Please design the thumb button on the back of a palm-sized quadcopter. It works a bought switch on the circuit board below.

Take the top of the switch's plunger, at rest, as zero. The plunger is 2.5 mm across and stands 4 mm out of the switch body. It travels 0.25 mm down under 2.6 N and then stops. The shell above has a round opening of 8.1 mm on the same axis. Its outer surface there is at about +1.3, and its inside has a flat seat at -0.7 with room for 10 mm across.

The button is placed on the switch before the shell is lowered over it, and must not fall out if it comes loose. When the aircraft lands upside down, the propeller hubs touch a flat floor at +1.45; the button must stay below that. We build 200,000 aircraft a year with one each.

A button that rests on the shell would add the shell's tolerances to a stroke of only 0.25 mm. This one therefore rides on the plunger alone. It is a moulded ABS cap with four ribs inside, whose pointed tips lie on a 2.3 mm circle. Each bites 0.1 mm into the 2.5 mm plunger, and a cone below them leads it in.

The cap is 7.6 mm across, which leaves 0.25 all round in the opening. Its top lies at +1.3, flush with the shell and 0.15 short of the floor when the aircraft lies on its back. A dish 0.15 mm deep gives the thumb a place.

The flange is 9.4 mm across, wider than the opening, so a loose button stays inside. Its top lies 0.4 mm below the shell's seat, so the shell never loads the switch. The flange's edge also takes the gate, where the shell hides the scar. The roof over the plunger is 1.15 mm thick at the dish.

The part in FreeCAD (millimetres):

```python
"""Power button."""

import math
import FreeCAD as App
import Part
from FreeCAD import Vector

WALL = 1
DRAFT = 0.6
BUTTON_D = 7.6
BUTTON_TOP = 35.7
BUTTON_SEAT = 33.7
BUTTON_FLANGE_D = 9.4
BUTTON_FLOAT = 0.4
CRUSH = 0.1  # how far the tip of each rib overlaps the plunger
FLIGHT_Z = 26.6
FLIGHT_T = 0.8
SWITCH_H = 7
PLUNGER_D = 2.5
FLIGHT_TOP = FLIGHT_Z + FLIGHT_T
BUTTON_Z = BUTTON_SEAT - BUTTON_FLOAT


def post(d, crest, root, draft=DRAFT):
    """A drafted boss or core pin on the z axis, d across at its crest."""
    radii = (d / 2, d / 2 + math.tan(math.radians(draft)) * abs(root - crest))
    return Part.makeCone(*(radii if crest < root else radii[::-1]), abs(root - crest), Vector(0, 0, min(crest, root)))


def make_power_button():
    """z = 0 is the top of its flange."""
    high, seat, grip = BUTTON_TOP - BUTTON_Z, FLIGHT_TOP + SWITCH_H - BUTTON_Z, PLUNGER_D / 2 - CRUSH
    button = Part.makeCylinder(BUTTON_FLANGE_D / 2, 0.9, Vector(0, 0, -0.9))
    button = button.fuse(Part.makeCylinder(BUTTON_D / 2, high)).removeSplitter()
    button = button.makeFillet(0.5, [e for e in button.Edges if e.CenterOfMass.z > high - 0.01])
    button = button.cut(Part.makeCone(BUTTON_D / 2 - 1.4, BUTTON_D / 2 - 1.1, 0.15, Vector(0, 0, high - 0.15)))  # finger dish
    button = button.cut(post(BUTTON_D - 2 * WALL, seat, -1))

    # crush ribs grip the switch's plunger
    points = [(0, 0), (WALL / 2, -WALL / 2), (2, -WALL / 2), (2, WALL / 2), (WALL / 2, WALL / 2), (0, 0)]
    profile = Part.Face(Part.makePolygon([Vector(grip + x, y, seat) for x, y in points]))
    rib = profile.extrude(Vector(0, 0, -2))
    ribs = [rib.rotated(Vector(0, 0, 0), Vector(0, 0, 1), 90 * i) for i in range(4)]
    button = button.multiFuse(ribs).removeSplitter()

    # lead-in, its seam turned into the gap between two ribs
    lead_in = Part.makeCone(grip + 0.5, grip - 0.1, 0.6, Vector(0, 0, seat - 2))
    return button.cut(lead_in.rotated(Vector(0, 0, 0), Vector(0, 0, 1), 45))


result = make_power_button()
Part.show(result)
```
